- Top of a five-lens aerial camera. Everything in the camera hangs from it, and it closes the housing.
- Datum: lid centre; y to the rear.
- Housing: open top 176 square with its corners cut off by 20, and bosses for 2.9 tapping screws at (±80, ±80).
- Above: three M4 pillars, 68 from the centre, at 45°, 165° and 285°. They rise through the window of the fixed plate that the camera is hung from, which lies 7 above the lid and covers its corner screws.
- Below, all with M3 threads: lens carrier posts at (±68, 0) and (0, ±68); circuit board standoffs at (±33, ±23); data unit at x = 22, 38 and 54, y = 72.6.
- Load: up to 2 kg, three times that in a hard landing, so 59 N.
- The lenses must keep their aim relative to each other.
- Outdoor air, light rain from the side.
- 120 a year.

The lid is a flat load plate with many holes, so it is routed from 3 mm phenolic laminate in one setting. At 59 N over three pillars a metal plate is not needed.

- It is 176 mm square with 6 mm corners, flush with the housing's four sides, and covers the screw bosses at its cut corners.
- Eleven clearance holes of 3.4 mm serve posts, board and data unit. Four more take the tapping screws, and three of 4.5 mm the pillars.
- Posts and pillars lie on the same 68 mm radius. Two posts stand 18 mm from the nearest pillar and two 52 mm, so the lens carrier's weight bends the lid over short spans.
- All lenses share one carrier below, so a slight bend in the lid tilts them together and does not change the angles between them.
- The housing hangs from its own four corner screws. For repair the camera is first taken off the plate above, as 7 mm is too little to reach or draw these screws. The housing then comes off downward and leaves lenses and board on the lid.

The model, in CadQuery:

```python
"""Camera lid."""

import cadquery as cq

SIDES = (1, -1)
CLEAR = {3: 3.4, 4: 4.5}
PLATE_T = 3
PILLAR_R = 68
PILLAR_TURN = 45
CAMERA_W = 176
SHELL_WALL = 2
SHELL_SCREWS = [(s * 80, t * 80) for s in SIDES for t in SIDES]
CAMERA_DISH = dict(flaps=4, post=68)
TRIGGER_HOLES = [(s * 33, t * 23) for s in SIDES for t in SIDES]
DATA_HUB, DATA_HUB_X, DATA_SCREWS, DATA_PLAY = (50, 26, 14), 38, (-16, 0, 16), 0.4  # the data unit, which reads out the five cameras' memory
LOBES = (0, 120, 240)

DATA_HUB_Y = CAMERA_W / 2 - SHELL_WALL - DATA_PLAY - DATA_HUB[1] / 2

lid = (
    cq.Workplane("XY")
    .rect(CAMERA_W, CAMERA_W)
    .extrude(PLATE_T)
    .edges("|Z")
    .fillet(6)
)

screw_holes = (
    cq.Workplane("XY")
    .pushPoints(SHELL_SCREWS + TRIGGER_HOLES + [(DATA_HUB_X + x, DATA_HUB_Y) for x in DATA_SCREWS])
    .circle(CLEAR[3] / 2)
    .extrude(PLATE_T)
)
dish_holes = (
    cq.Workplane("XY")
    .polarArray(CAMERA_DISH["post"], 0, 360, CAMERA_DISH["flaps"])
    .circle(CLEAR[3] / 2)
    .extrude(PLATE_T)
)
pillar_holes = (
    cq.Workplane("XY")
    .polarArray(PILLAR_R, PILLAR_TURN, 360, len(LOBES))
    .circle(CLEAR[4] / 2)
    .extrude(PLATE_T)
)

result = lid.cut(screw_holes).cut(dish_holes).cut(pillar_holes)
```
